- Holds a bar-shaped depth camera level on top of a mobile robot. The owner straps it down.
- Camera: 1 kg, body 280 long, 64 deep and 40 mm high with rounded lower edges. A foot under its middle is 75 mm long and 30 mm high.
- Its front must stay uncovered within 75 mm of the middle.
- Below: a flat shelf with four 4.5 mm holes at (±7.5, ±7.5) from the camera's middle. Four screw heads, 7 mm across and 4 mm high, stand on it at (±44, 22) and (±30, -22).
- Load: a side push of up to 40 N at the camera's mid-height, in any direction.
- Height: no more than 100 mm above the shelf.
- Needed: 400 a year, for indoor use.

The foot is the awkward bit: the body has to rest on both sides of it. I fold one strip of 1.9 mm 5052-H32 into a well with two raised seats. The well is 84 mm wide inside, and the seats' tops stand 40 mm above its floor. Less 4 mm for screw heads, that leaves 36 mm for a 30 mm foot.

The seats run out to 200 mm overall and end in crossbars with two ears each. The ears stand 65.2 mm apart inside, for a 64 mm body. They start 83 mm from the middle, outside the view, and rise 34 mm above the seats.

Pushed forward, two ears take 20 N each about 20 mm up: 400 / 10.2 = 39 MPa. Pushed endways, the floor is weakest at its screw holes, where 24 mm of width is left: half of 40 N x 62 mm gives 1,240 / 14.4 = 86 MPa while both seats share the push. Endways only the strap holds the camera, until its foot meets the well's side after about 4.6 mm. Then that side takes the whole push: at most 2,480 / 19.9 = 125 MPa at its lower bend, where the strip is 33 mm wide. The shelf under the floor lets only about half of that moment reach the screw holes. All three stresses are below the 160 MPa at which 5052-H32 may yield.

The part in CadQuery (millimetres):

```python
"""Camera cradle."""

import cadquery as cq

SHEET_T = 1.9
BEND_R = 1.9  # inside radius in aluminium
SETBACK = SHEET_T + BEND_R
CLEAR = {2.2: 2.4, 3: 3.4, 4: 4.5, 5: 5.5}

CRADLE_L, CRADLE_W, CRADLE_FLOOR, CRADLE_STEP = 200, 33, 88, 40
CRADLE_SPAN, EAR_W, EAR_H, CRADLE_BOLTS = 69, 17, 36, (7.5, 7.5)

end, wall = CRADLE_L / 2, CRADLE_FLOOR / 2
seat_top = CRADLE_STEP + SHEET_T

# Half of the folded strip: floor, upright and seat
strip = (
    cq.Workplane("XZ")
    .lineTo(wall - SETBACK, 0)
    .tangentArcPoint((wall, SETBACK), relative=False)
    .lineTo(wall, CRADLE_STEP - BEND_R)
    .tangentArcPoint((wall + BEND_R, CRADLE_STEP), relative=False)
    .lineTo(end, CRADLE_STEP)
    .lineTo(end, seat_top)
    .lineTo(wall + BEND_R, seat_top)
    .tangentArcPoint((wall - SHEET_T, CRADLE_STEP - BEND_R), relative=False)
    .lineTo(wall - SHEET_T, SETBACK)
    .tangentArcPoint((wall - SETBACK, SHEET_T), relative=False)
    .lineTo(0, SHEET_T)
    .close()
    .extrude(CRADLE_W / 2, both=True)
)

# The crossbar and its two round-topped ears
ear_top = CRADLE_STEP + EAR_H
ears = (
    cq.Workplane("XZ")
    .moveTo(end - EAR_W, CRADLE_STEP)
    .lineTo(end, CRADLE_STEP)
    .lineTo(end, ear_top - EAR_W / 2)
    .threePointArc((end - EAR_W / 2, ear_top), (end - EAR_W, ear_top - EAR_W / 2))
    .close()
    .extrude(CRADLE_SPAN / 2, both=True)
    .edges("|X and <Z")
    .fillet(SETBACK)
)
gap = (
    cq.Workplane("XY", origin=(end - EAR_W / 2, 0, seat_top))
    .box(2 * EAR_W, CRADLE_SPAN - 2 * SHEET_T, EAR_H, centered=(True, True, False))
    .edges("|X and <Z")
    .fillet(BEND_R)
)
half = strip.union(ears.cut(gap))

bolts = (
    cq.Workplane("XY")
    .rarray(2 * CRADLE_BOLTS[0], 2 * CRADLE_BOLTS[1], 2, 2)
    .circle(CLEAR[4] / 2)
    .extrude(SHEET_T)
)

result = (
    half.union(half.mirror("YZ"))
    # inside corners between seat and crossbar
    .edges("|Z")
    .filter(
        lambda e: wall + 1 < abs(e.Center().x) < end - 1
        and abs(e.Center().y) < CRADLE_W / 2 + 1
    )
    .fillet(1)
    .cut(bolts)
)
```
